The owner of a pool robot sets its water jet by turning a nozzle through 90 degrees in steps of 15, and this ring, 40,000 a year, is what the nozzle snaps into and clicks round in. Depths are from the face under the nozzle's foot: its spigot is 82 mm across, two hooks at 4.2 mm reach out to a radius of 42.1, a sprung round nub of 2.8 mm radius between 1.4 and 4 mm reaches 42.8 when free, and a stop lug 7.8 degrees wide and 1.8 deep reaches 42.5. The ring is fixed for good, from inside, in an ASA cover with an 87.8 mm hole that is 4 mm deep and has a keyway 3.2 mm wide, 1.2 mm deep and 1.7 mm high at its inner end, the cover's inside is flat round the hole to a radius of 46.2 mm, a duct begins at 6.1 mm, and water at 0.04 bar lifts the nozzle with up to 21 N. With the nozzle at 0 the lug is at the keyway, the nub opposite, and the hooks, each 14 degrees wide, midway between; from there it turns clockwise, seen from outside.

The ring is ASA like the cover, so the two can be welded ultrasonically. A 92 mm flange below the hole bears against the cover's inside, and a 3 mm key fixes the angle. A flat flange would meet the cover over a width of 2.1 mm, which spreads the heat, so it would melt late and unevenly. Its upper face therefore has a ridge that melts first, 0.3 mm high and 0.6 mm wide, at a radius of 45 mm and broken at the key; melted, it leaves a film of about 0.04 mm, within the 0.1 mm between ring and duct.

The bore is 82.6 mm, 0.3 mm clear of the spigot all round. It is 4 mm deep and then widens, so the hooks catch under its lower edge. They overlap it by 0.8 mm over at least 15 mm of arc, even where a notch lies over a hook, and 21 N on 12 mm² is 1.8 MPa.

Seven notches, 15 degrees apart, are cut into the bore to a radius of 42.4 mm. The free nub reaches 0.4 mm further, so it stays pressed in its notch and doesn't rattle. About 1.4 mm of wall remains behind.

A track 2 mm deep takes the stop lug. It spans 98 degrees, which is the 90 of travel plus the lug. Notches and track open upward, so a two-plate mould forms them. The whole ring is 6 mm deep and clears the duct.

The part in CadQuery (millimetres):

```python
"""Nozzle seat."""

import cadquery as cq

DRAFT = 0.6  # degrees, on bosses, ribs and pockets
GAP = 0.3  # between mouldings
NOZZLE_FOOT_R = 43.5
SPIGOT_R = 41
SEAT_T, SEAT_FLANGE = 4, 2
WELD_R, WELD_H = 45, 0.3  # the ridge that melts in the weld, twice as wide as high
DETENT_R, DETENT_DEPTH = 2.8, 1
DETENT_AT = SPIGOT_R + GAP + DETENT_DEPTH - DETENT_R
SCALE_STEP = 15
SCALE_MARKS = 7
NOZZLE_TURN = SCALE_STEP * (SCALE_MARKS - 1)


def turned(*profile, arc=360):
    """A profile of (radius, height) points, revolved."""
    return cq.Workplane("XZ").polyline(profile).close().revolve(arc, (0, 0, 0), (0, 1, 0))


def slab(x0, x1, y0, y1, z0, z1):
    return cq.Workplane("XY", origin=(x0, y0, z0)).box(x1 - x0, y1 - y0, z1 - z0, centered=False)


def seat_key(play):
    return slab(-1.5 - play, 1.5 + play, NOZZLE_FOOT_R - 0.5, NOZZLE_FOOT_R + 1.5 + play, -SEAT_T - 0.5, 1.6 - SEAT_T + play)


def make_nozzle_seat():
    """The ring that a nozzle turns in, with a notch for each mark of the scale and a track for its stop."""
    bore, collar, low = SPIGOT_R + GAP, NOZZLE_FOOT_R + 0.3, -SEAT_T - SEAT_FLANGE
    ring = turned((bore, -SEAT_T), (bore + 0.05, -0.4), (bore + 0.45, 0), (collar - 0.1, 0), (collar, -SEAT_T), (46, -SEAT_T), (46, low), (bore + 1.7, low), (bore + 1.7, -SEAT_T))
    ridge = turned((WELD_R - WELD_H, -SEAT_T), (WELD_R + WELD_H, -SEAT_T), (WELD_R, WELD_H - SEAT_T))
    ridge = ridge.cut(slab(-2, 2, WELD_R - 1, WELD_R + 1, -SEAT_T - 1, 0))  # broken at the key
    notches = (
        cq.Workplane("XY", origin=(0, 0, -SEAT_T))
        .polarArray(DETENT_AT, 180, NOZZLE_TURN, SCALE_MARKS)
        .circle(DETENT_R + 0.1)
        .extrude(SEAT_T + 1, taper=-DRAFT)
    )
    track = turned(
        (30, -2), (SPIGOT_R + 1.7, -2), (SPIGOT_R + 1.7, 1), (30, 1), arc=NOZZLE_TURN + 8
    ).rotate((0, 0, 0), (0, 0, 1), -4)
    return ring.union(seat_key(0)).union(ridge).cut(notches).cut(track)


result = make_nozzle_seat()
```
